This is the upper shell of a drone's slide-in battery, and its rear end completes the drone's tail. With the origin at the drone's middle on the floor and the tail toward +x, it is welded on top of a floor plate at height 19.8 mm, 19.3 wide, that starts at x = -22.1 and from x = 33.9 widens into a round end, of radius 14.2 about x = 25.3. Inside lies a pouch cell, 42 x 16 x 7.5, centred on x = 6, which may swell by a tenth. A socket, 4.7 long, 5.8 wide and 4 high, opens forward at x = -22.1, centred at height 24.9. Its flanges, 1 mm a side, stand behind the shell's front wall, and a post on the floor plate carries it. The tightest hoop on the way in is 19.6 wide at its foot, narrows upward by 0.6° a side, and has its top at height 29.2. The drone's roof, 38 high, ends at x = 33.2 at its foot, and its edge leans forward by 0.6°. A thumb pushes on the tail with 50 N; a fingernail pulls the battery out with up to 20 N. Output is 200,000 a year, from moulds without slides.

The thumb's 50 N should run straight through to the nose, so box and tail cap are one ABS moulding. With 0.9 mm walls the box has about 32 mm² of section along the cell, which makes 50 / 32 = 1.6 MPa there.

The room inside is 8.4 mm high: the cell, plus 0.9 mm for its fixing and for swelling. It leaves about 0.7 mm beside each edge of the cell. Outside, the box ends at height 29.1, just under the hoop, and its sides lean by the same 0.6° as the hoop's.

The nose is chamfered by 1.5 mm over 3 mm, at the top and both sides, so the battery finds its way in. A notch in the front wall holds the socket, and a 1.2 mm rib behind it takes the push of the contacts and shields the cell.

The tail cap starts 0.7 mm behind the roof at the foot and 1.1 mm at the top, as each edge leans away from the other by 0.6°. Four steps, 8 mm wide, give the thumb and nail a hold. The room and the notch open downward and the steps upward, so the mould needs no slides.

The model, in CadQuery:

```python
"""Battery case."""

import math
import cadquery as cq

SKIN = 0.9
DRAFT = 0.6  # on hidden walls, ribs and pins
RIB = 1.2  # ribs that take a hand's push
PLAY = 0.1  # a side, between mouldings that locate each other
Z_DECK = 18.6  # top of the drone's deck, over which the battery slides
Z_RIM = 17.2  # lower rim of the canopy, the drone's roof
BODY_R, BODY_END = 14.3, 38.4
Z_ROOF = 38
CANOPY_ROWS = ((Z_RIM, BODY_R, BODY_END, BODY_END), (22.5, 14.2, 38.2, 38.25), (27, 14.0, 37.8, 38.0), (30.5, 13.7, 36.9, 37.6),
               (33, 13.1, 35.5, 36.9), (34.8, 12.2, 33.6, 35.6), (36.4, 10.7, 31.3, 33.4), (Z_ROOF, 8.9, 28.8, 30.4))
TAIL_CUT, TAIL_GAP, CAP_PROUD = 33.2, 0.7, 1.2  # the canopy ends here, and the battery's cap follows with a step
CELL = (42, 16, 7.5)
SWELL = 0.9
PACK_X0, PACK_HALF, PACK_X1 = -22.1, 9.65, TAIL_CUT + TAIL_GAP
NOSE_L = 3
NOSE_CHAMFER = 1.5
Z_PACK = Z_DECK + PLAY
Z_PACK_SEAM = Z_PACK + 1.1
Z_PACK_ROOM = Z_PACK_SEAM + CELL[2] + SWELL
Z_PACK_TOP = Z_PACK_ROOM + SKIN
GRIP_HALF, GRIP_R, GRIP_STEPS = 4, 10, ((38.7, 33.2), (38.0, 34.6), (36.9, 35.9), (35.5, 37))  # thumb steps on the cap: tip and height; a nail hooks the front of the top one
Z_BAY = Z_PACK_TOP + 2 * PLAY
POWER_SOCKET = (4.7, 5.8, 4)
Z_POWER = Z_PACK_ROOM - NOSE_CHAMFER + 2 * PLAY - POWER_SOCKET[2] / 2


def tan(degrees):
    return math.tan(math.radians(degrees))


def polar(r, degrees):
    return r * math.cos(math.radians(degrees)), r * math.sin(math.radians(degrees))


def stretch(rows, k, i):
    """How much wider than its wall a sloping side is, measured square to the loft."""
    a, b = rows[max(k - 1, 0)], rows[min(k + 1, len(rows) - 1)]
    return math.hypot(1, (b[i] - a[i]) / (b[0] - a[0]))


def eased(rows, count):
    """Rows at even steps along smooth curves through the given ones."""
    steps = [math.dist(a, b) for a, b in zip(rows, rows[1:])]
    rates = [[(v - u) / step for u, v in zip(a, b)] for a, b, step in zip(rows, rows[1:], steps)]
    slopes = [rates[0], *([2 * p * q / (p + q) for p, q in zip(a, b)] for a, b in zip(rates, rates[1:])), rates[-1]]
    out = []
    for i in range(count):
        s, k = i * sum(steps) / (count - 1), 0
        while k < len(steps) - 1 and s > steps[k]:
            s, k = s - steps[k], k + 1
        t, h = s / steps[k], steps[k]
        out.append([(1 + 2 * t) * (1 - t) ** 2 * a + t * (1 - t) ** 2 * h * p + t * t * (3 - 2 * t) * b + t * t * (t - 1) * h * q
                    for a, b, p, q in zip(rows[k], rows[k + 1], slopes[k], slopes[k + 1])])
    return out


def capsule(wall=0.0):
    """The canopy's skin, or with a wall the room inside it."""
    rows = eased(CANOPY_ROWS, 16)
    rows = [(z, *(size - wall * stretch(rows, k, i + 1) for i, size in enumerate(sizes))) for k, (z, *sizes) in enumerate(rows)]
    if wall:
        rows = [[2 * a - b for a, b in zip(*rows[:2])], *rows]
    wires = []
    for z, half, nose, tail in rows:
        ends = []
        for way, tip in ((-1, nose), (1, tail)):
            points = [cq.Vector(way * (tip - half + x), way * y, z) for x, y in (polar(half, angle) for angle in range(-90, 91, 30))]
            tangents = [cq.Vector(step * half * math.pi / 6, 0, 0) for step in (way, -way)]
            ends.append(cq.Edge.makeSpline(points, tangents=tangents, parameters=list(range(len(points))), scale=False))
        wires.append(cq.Wire.assembleEdges([
            ends[0],
            cq.Edge.makeLine(ends[0].endPoint(), ends[1].startPoint()),
            ends[1],
            cq.Edge.makeLine(ends[1].endPoint(), ends[0].startPoint()),
        ]))
    return cq.Workplane(obj=cq.Solid.makeLoft(wires))


def pack_plan(wall, x1, z):
    """The outline of the pack's box, with its chamfered nose; with a wall, that of the room inside."""
    half, slope = PACK_HALF - wall, NOSE_CHAMFER / NOSE_L
    shoulder = PACK_X0 + NOSE_L + wall * (math.hypot(1, slope) - 1) / slope
    side = [(PACK_X0 + wall, half - (shoulder - PACK_X0 - wall) * slope), (shoulder, half), (x1, half)]
    return cq.Workplane(origin=(0, 0, z)).polyline([(x, -y) for x, y in side] + side[::-1]).close()


def pack_box(wall, x1, z0):
    """The box round the cell, or the room in it."""
    brow = cq.Plane(origin=(PACK_X0 + NOSE_L, 0, Z_PACK_TOP), xDir=(0, 1, 0), normal=(-NOSE_CHAMFER, 0, NOSE_L))
    above = cq.Workplane(brow).workplane(offset=-wall).rect(200, 200).extrude(50)
    return pack_plan(wall, x1, z0).extrude(Z_PACK_TOP - wall - z0, taper=DRAFT).cut(above)


def pack_room(wall=SKIN):
    """The room in the battery case and in its cap."""
    z0 = Z_PACK_SEAM - 1
    cap = (
        cq.Workplane(origin=(PACK_X1 + wall + 10, 0, z0))
        .rect(20, 2 * (PACK_HALF - wall))
        .extrude(20, taper=DRAFT)
    )
    return pack_box(wall, BODY_END + 2, z0).union(cap).intersect(capsule(wall).translate((CAP_PROUD, 0, 0)))


def socket_notch():
    """The notch in the case's front wall for the power socket."""
    half = POWER_SOCKET[1] / 2 + 2 * PLAY
    z0 = Z_PACK_SEAM - 1
    return (
        cq.Workplane(origin=(PACK_X0, 0, z0))
        .rect(4, 2 * half)
        .extrude(Z_POWER + POWER_SOCKET[2] / 2 + PLAY - z0, taper=DRAFT)
    )


case = capsule().translate((CAP_PROUD, 0, 0))
grip = cq.Workplane(origin=(TAIL_CUT, -GRIP_HALF, Z_BAY)).box(
    BODY_END + CAP_PROUD - TAIL_CUT, 2 * GRIP_HALF, Z_ROOF - Z_BAY, centered=False
)
for tip, top in GRIP_STEPS:
    step = cq.Workplane(origin=(tip - GRIP_R, 0, Z_BAY)).circle(GRIP_R).extrude(top - Z_BAY)
    case = case.union(step.intersect(grip))

# the cap is what lies behind the canopy's end and above the seam
z_over = Z_ROOF + 2
cap_zone = (
    cq.Workplane("XZ")
    .polyline([
        (PACK_X1 + (Z_PACK_SEAM - Z_DECK) * tan(DRAFT), Z_PACK_SEAM),
        (BODY_END + 20, Z_PACK_SEAM),
        (BODY_END + 20, z_over),
        (PACK_X1 + (z_over - Z_DECK) * tan(DRAFT), z_over),
    ])
    .close()
    .extrude(2 * BODY_R, both=True)
)
case = (
    case.intersect(cap_zone)
    .union(pack_box(0, PACK_X1 + 0.4, Z_PACK_SEAM))
    .cut(pack_room())
    .cut(socket_notch())
)

# backs the socket and shields the cell
rib_width = POWER_SOCKET[1] + 4
rib_depth = Z_PACK_ROOM - (Z_POWER - POWER_SOCKET[2] / 2 - 0.3)
rib_draft = 2 * rib_depth * tan(DRAFT)
rib = (
    cq.Workplane(origin=(PACK_X0 + POWER_SOCKET[0] + PLAY + RIB / 2, 0, Z_PACK_ROOM))
    .rect(RIB, rib_width)
    .workplane(offset=-rib_depth)
    .rect(RIB - rib_draft, rib_width - rib_draft)
    .loft(ruled=True)
)

result = case.union(rib)
```
